Gears and shafts up to 350 mm tall are nitrided in three stacked round baskets, and this part is the side of one basket; 120 are needed a year. It stands on a 12 mm floor plate, the baskets stack at 405 mm pitch, and a stiffening rim of 818 mm bore and 40 mm height surrounds its top edge; the work needs a clear 700 mm across, and the stack stands in a guide cylinder of 894 mm bore, with hot ammonia blown upward through the floors. Four rigid crane hooks, 90° apart, catch it from within at 75 mm below the top and lift 270 kg, of which two hooks may carry all; the lowest basket also bears 540 kg from the two above, at up to 650 °C.

The wall is a plain hoop, 818 mm outside to fit the rim and 393 mm high, which with the 12 mm floor makes the stacking pitch. Parts 350 mm tall keep 43 mm of headroom, and the 810 mm inside is well over the 700 mm asked for.

Apart from the four hook holes it is closed, so nearly all the gas entering through the floor keeps rising through the work.

At 4 mm thick it is hardly loaded by the stack: 5,300 N on the 9,600 mm² left between the holes is 0.6 MPa. Lifting is no harder. Each 40 mm hook hole has 55 mm of wall above it, so 1,320 / (2 × 55 × 4) gives 3 MPa in shear. The holes end 15 mm below the rim, so the hooks can pass through beneath it.

Stainless 310 resists ammonia at 650 °C through repeated batches. The sheet is cut flat with its four holes, rolled, and welded at one seam, which needs no special tool.

The part in CadQuery (millimetres):

```python
"""Basket wall. The long rigid hooks of the crane's spreader reach its four holes from within."""

import cadquery as cq

BASKET_R = 409
BASKET_T = 4
BASKET_H = 405
BASKET_FLOOR_T = 12
SLING_HOLE = 40
SLING_DROP = 75


def hoop(r, wall, height):
    return cq.Workplane("XY").circle(r).circle(r - wall).extrude(height)


r = BASKET_R
wall = BASKET_T
height = BASKET_H - BASKET_FLOOR_T

part = hoop(r, wall, height)

sling_hole = (
    cq.Workplane("YZ", origin=(r - 3 * wall, 0, height - SLING_DROP))
    .circle(SLING_HOLE / 2)
    .extrude(6 * wall)
)
for angle in (45, 135, 225, 315):
    part = part.cut(sling_hole.rotate((0, 0, 0), (0, 0, 1), angle))

result = part
```
